This bracket carries a robot's left arm and the drive that lifts it sideways. From the shoulder's centre, x is outward, y rearward and z up.

- At x = −49 it bolts to a crank: an 11 mm stub, 2 high, and six M3 on a 20 mm circle.
- The lifting gear, 50 across and 25 long, hangs forward from a face at y = 39: 11 mm pilot, four M2.5 on a 44 circle. Its shaft points rearward.
- The motor, 26 × 57, has an 11 mm pilot and three M2.5 on 19. It drives the gear by a 142 mm belt of 2 mm pitch on 16 and 40 teeth, and needs adjustment. Its place is yours.
- A front bearing plate bolts on at y = −25 with two M3 at x = −42, z = ±13.
- A belt guard takes two M3 at x = −40, z = ±12, behind.

The arm's 46 mm sleeve starts 31 mm below the centre and swings 20° in and 100° out. It loads the yoke with 10 N m of bending; the drive peaks at 15 N m. One a year.

The load path is an L: a block against the crank and a wall behind for the gear. I mill both from one piece of 6061, so no joint lies between them.

The block is 14 mm thick, from x = −49 to −35, and 48 high. With the arm 20° inward, its sleeve passes the block's lower edge by about 2 mm, so it cannot be much thicker. The six M3 heads are sunk into it. The drive's peak torque bends this joint too, and by more than the arm's 10 N m: it loads each screw with 4 × 15 / (6 × 0.02) = 500 N. That is about 100 N/mm² in an M3, which it bears easily.

The rear wall is 5 mm. Belt and pulleys fix the centre distance at 42.3 mm. I put the motor above and inboard, at x = −18.5, z = 38, lying forward over the gear. It clears the gear by 4 mm and the block by nearly 9 mm, and stays out of the arm's way outward. Its pilot and screw holes are oversize, so the belt is tensioned by shifting the motor.

The model, in CadQuery:

```python
"""Left yoke."""

import math
import cadquery as cq

LEAD_IN = 0.5
GEAR_WALL = 5
GEAR_PILOT = 11
GEAR_CIRCLE = 44
OUT_CIRCLE = 20
BELT_SHIFT = 0.6  # each belt is tensioned by shifting its motor

# Yoke
FACE, BACK = -49, -35
HALF = 24
FRONT, REAR = -25, 39
R = 26
MOTOR = (-18.5, 38)
LOBE = 15
LUGS = ((-40, 12), (-40, -12))
BOLT_HEADS = -44  # where the heads of the yoke bolts bear
MOTOR_GRIP = 3.4


def polar(radius, angle):
    return radius * math.cos(math.radians(angle)), radius * math.sin(math.radians(angle))


def hull(plane, *lobes):
    """An outline like a belt round circles (u, v, radius), listed anticlockwise."""
    pairs = list(zip(lobes, lobes[1:] + lobes[:1]))
    normals = [
        math.degrees(math.atan2(b[1] - a[1], b[0] - a[0]) - math.acos((a[2] - b[2]) / math.dist(a[:2], b[:2])))
        for a, b in pairs
    ]

    def on(lobe, angle):
        u, v = polar(lobe[2], angle)
        return lobe[0] + u, lobe[1] + v

    outline = plane.moveTo(*on(lobes[0], normals[0]))
    for (a, b), here, after in zip(pairs, normals, normals[1:] + normals[:1]):
        outline = outline.lineTo(*on(b, here))
        if b[2]:
            outline = outline.threePointArc(on(b, here + (after - here) % 360 / 2), on(b, after))
    return outline.close()


def tapped(depth, d=3, pitch=0.5):
    """A blind thread along +y from the origin, with the tap drill running on."""
    core = (d - pitch) / 2
    end = depth + 2 * pitch
    return (
        cq.Workplane("XY")
        .polyline([
            (0, 0), (d / 2, 0), (d / 2, depth), (core, depth), (core, end),
            (0, end + core / math.tan(math.radians(59))),
        ])
        .close()
        .revolve(360, (0, 0), (0, 1))
    )


block = cq.Workplane("XY").box(BACK - FACE, REAR - FRONT, 2 * HALF, centered=False).translate((FACE, FRONT, -HALF))
plate = hull(
    cq.Workplane("XZ", origin=(0, REAR, 0)),
    (0, 0, R), (*MOTOR, LOBE), (FACE, HALF, 0), (FACE, -HALF, 0),
).extrude(-GEAR_WALL)
yoke = block.union(plate)

# Pilot bore with a lead-in at its mouth, and the counterbored yoke bolts round it
back = cq.Workplane("YZ", origin=(BACK, 0, 0))
yoke = yoke.copyWorkplane(back).hole(GEAR_PILOT)
yoke = yoke.faces("<X").edges("%CIRCLE").chamfer(LEAD_IN)
yoke = yoke.copyWorkplane(back).polarArray(OUT_CIRCLE / 2, 90, 360, 6).cboreHole(3.4, 6.2, BACK - BOLT_HEADS)

# Gear seat
rear = cq.Workplane("ZX", origin=(0, REAR + GEAR_WALL, 0))
yoke = yoke.copyWorkplane(rear).hole(GEAR_PILOT)
yoke = yoke.copyWorkplane(rear).polarArray(GEAR_CIRCLE / 2, 45, 360, 4).hole(2.5)

# Belt motor, its holes wider by the shift
motor = cq.Workplane("ZX", origin=(MOTOR[0], REAR + GEAR_WALL, MOTOR[1]))
yoke = yoke.copyWorkplane(motor).hole(GEAR_PILOT + 2 * BELT_SHIFT)
yoke = (
    yoke.copyWorkplane(motor)
    .polarArray(19 / 2, 180, 360, 3)
    .cboreHole(2.9 + BELT_SHIFT, 5.1 + BELT_SHIFT, GEAR_WALL - MOTOR_GRIP)
)

# Front plate screws
for z in (-13, 13):
    yoke = yoke.cut(tapped(7.75).translate(((FACE + BACK) / 2, FRONT, z)))

# Guard screws
for x, z in LUGS:
    thread = tapped(5.15).rotate((0, 0, 0), (1, 0, 0), 180)
    yoke = yoke.cut(thread.translate((x, REAR + GEAR_WALL, z)))

result = yoke
```
